- **Function:** the stationary ring of a pump's shaft seal. Its flat face and a turning ring keep the water in.
- **Datum:** the plane where the two faces rub. Heights count upward, away from the water.
- **Turning ring:** silicon carbide, touching from 21.5 to 27 mm diameter at 2,920 rpm.
- **Housing:** a 30.2 mm pocket with a flat roof at 12 mm. The roof has a 21.5 mm hole. The pocket's wall ends at 5.5 mm.
- **Two fingers** hang from that wall, opposite each other, down to 1.5 mm. They are 5 mm wide, with inner faces at radius 15.5 mm, and must stop the ring turning against about 1.1 N m.
- **O-ring:** 27 × 2 mm, under the roof.
- **Shaft sleeve:** 20 mm, turning inside.
- **Closing force:** 300 N at 16 bar, 420 N on test.
- **Removal:** it comes out with its housing through a 34 mm hole.
- Clean water to 90 °C; 6,000 a year.

Years of rubbing in water, at a mean π × 0.0243 × 48.7 = 3.7 m/s, call for a hard face that stays flat. Silicon carbide gives that. The ring is pressed with its notches and fired, its O-ring seat is ground, and its face is lapped.

The outside steps one way, which suits pressing:

- **Rim, 32.6 mm across and 5 mm high:** it reaches past the fingers' inner faces and still passes the 34 mm hole. Its two 5.2 mm notches take the fingers with 0.2 mm of play. They start at radius 14.6 mm, 1.1 mm outside the rubbing track.
- **Middle, 29.6 mm:** it centres in the pocket with 0.3 mm a side, and its shoulder carries the O-ring.
- **Top, 27 mm for the last 3 mm:** it leaves the 2 mm cord 1.6 mm, a squeeze of 20%.

The full 12 mm height puts the ring's end on the roof. There 420 N on 184 mm² is only 2.3 MPa. The 21.5 mm bore clears the sleeve by 0.75 mm a side.

CAD program (CadQuery, mm):

```python
"""Seal seat. The fixed ring; its lapped face is z = 0."""

import cadquery as cq

SEAL_BORE = 21.5
SEAL_EDGE = 0.3
SEAL_RING_D = 32.6
SEAL_TRACK_D = 27
SEAT_D = 29.6
SEAT_H = 12
SEAT_STEP = 3
SEAT_RIM_H = 5
DRIVER_BORE = 30
FINGER_W = 5


def finger_notches(height):
    """Where two fingers key a carbide ring."""
    return (
        cq.Workplane("XY")
        .polarArray(DRIVER_BORE / 2 - 0.4, 0, 360, 2)
        .box(FINGER_W, FINGER_W + 0.2, height, centered=(False, True, False))
    )


seat = (
    cq.Workplane("XY")
    .circle(SEAL_RING_D / 2)
    .extrude(SEAT_RIM_H)
    .faces(">Z")
    .workplane()
    .circle(SEAT_D / 2)
    .extrude(SEAT_H - SEAT_STEP - SEAT_RIM_H)
    .faces(">Z")
    .workplane()
    .circle(SEAL_TRACK_D / 2)
    .extrude(SEAT_STEP)
    .faces(">Z")
    .edges()
    .chamfer(SEAL_EDGE)
    .faces(">Z")
    .workplane()
    .hole(SEAL_BORE)
    .cut(finger_notches(SEAT_H))
)

result = seat
```
